A belt joins an electric motor to a grass cutter. Both turn at 3,000 rpm, and the same pulley should fit both shafts.

Heights are from the shoulder where the pulley rests. On the motor it is 28 mm across. On the cutter it is a bearing's inner ring, 28.9 mm across; the outer ring and the housing round it lie at the same height and stand still, so the pulley must not touch them.

- Shaft: 20 mm, projecting 36 mm. Its 6 x 6 x 22 key lies from 11 to 33 mm.
- Belt: XPZ 982, with its middle 23 mm up. The shafts stand 365 mm apart.
- An M8 bolt with a washer of 28 mm clamps the pulley from the end.
- On the cutter's side, four bolt heads 5.3 mm high stand on a 92 mm circle round the shaft.
- Side walls leave a radius of 70 mm free.
- Torque: 4.8 Nm lasting, 12 Nm at peak.
- A brake stops the drive, so low inertia helps.

300 a year.

Equal speeds mean equal pulleys, and the belt's length fixes their size: (982 - 2 x 365) / π = 80 mm pitch diameter. The pulley is turned from 6061-T6 aluminium, which gives the brake a third of the inertia of steel.

The rim is 84 mm across and would overlap the bolt heads. A 28 mm boss therefore lifts its lower face to 14.75 mm, over 9 mm clear of them. The groove has an angle of 34 degrees.

The pulley is 37 mm long, 1 mm more than the shaft, so that the washer clamps the pulley and not the shaft's end. The key is mostly inside the thick rim, where the wall round it is strongest. At 12 Nm its straight part presses with 1,200 N / (2.5 x 16) = 30 MPa, which the aluminium bears.

The model, in CadQuery:

```python
"""Trimmer pulley."""

from math import radians, tan
import cadquery as cq

bearing_6204 = (20, 47, 14)
spz = (8.5, 2, 8)
groove_angle = 34
trimmer_pitch = 80
trimmer_end = 36
trimmer_key = (6, 6, 22)
trimmer_belt_h = 23

key_depth = {6: 3.5, 6.35: 3.6, 7: 4, 8: 5}


def keyway_reach(bore, h):
    return bore / 2 + h - key_depth[h] + 0.3


def keyway(bore, w, h, length):
    """DIN 6885 way through a hub, on its +x side."""
    return cq.Workplane("XY").box(keyway_reach(bore, h), w, length, centered=(False, True, False))


def vee(belt, pitch, z):
    """The corners of a pulley's groove, from below upward."""
    width, above, height = belt
    slope, floor = tan(radians(groove_angle / 2)), height - above + 4
    rim, root = width / 2 + above * slope, width / 2 - floor * slope
    return [(pitch / 2 + above, z - rim), (pitch / 2 - floor, z - root), (pitch / 2 - floor, z + root), (pitch / 2 + above, z + rim)]


def pulley(belt, pitch, bore, key, boss_d, groove_z, length):
    """A V-pulley whose boss ends at z = 0."""
    r, rim = pitch / 2 + belt[1], belt[0] / 2 + belt[1] + 2
    low, high = groove_z - rim, min(groove_z + rim, length)
    inner, boss, shoulder = bore / 2, boss_d / 2, boss_d / 2 + 4
    c = 0.5  # chamfer
    profile = [
        (inner, c), (inner + c, 0),
        (boss - c, 0), (boss, c),
        (boss, low),
        (r - c, low), (r, low + c),
        *vee(belt, pitch, groove_z),
        (r, high - c), (r - c, high),
        (shoulder, high),
        (shoulder, length - c), (shoulder - c, length),
        (inner + c, length), (inner, length - c),
    ]
    return (
        cq.Workplane("XZ")
        .polyline(profile)
        .close()
        .revolve(360, (0, 0, 0), (0, 1, 0))
        .cut(keyway(bore, *key[:2], length))
    )


result = pulley(spz, trimmer_pitch, bearing_6204[0], trimmer_key, 28, trimmer_belt_h, trimmer_end + 1)
```
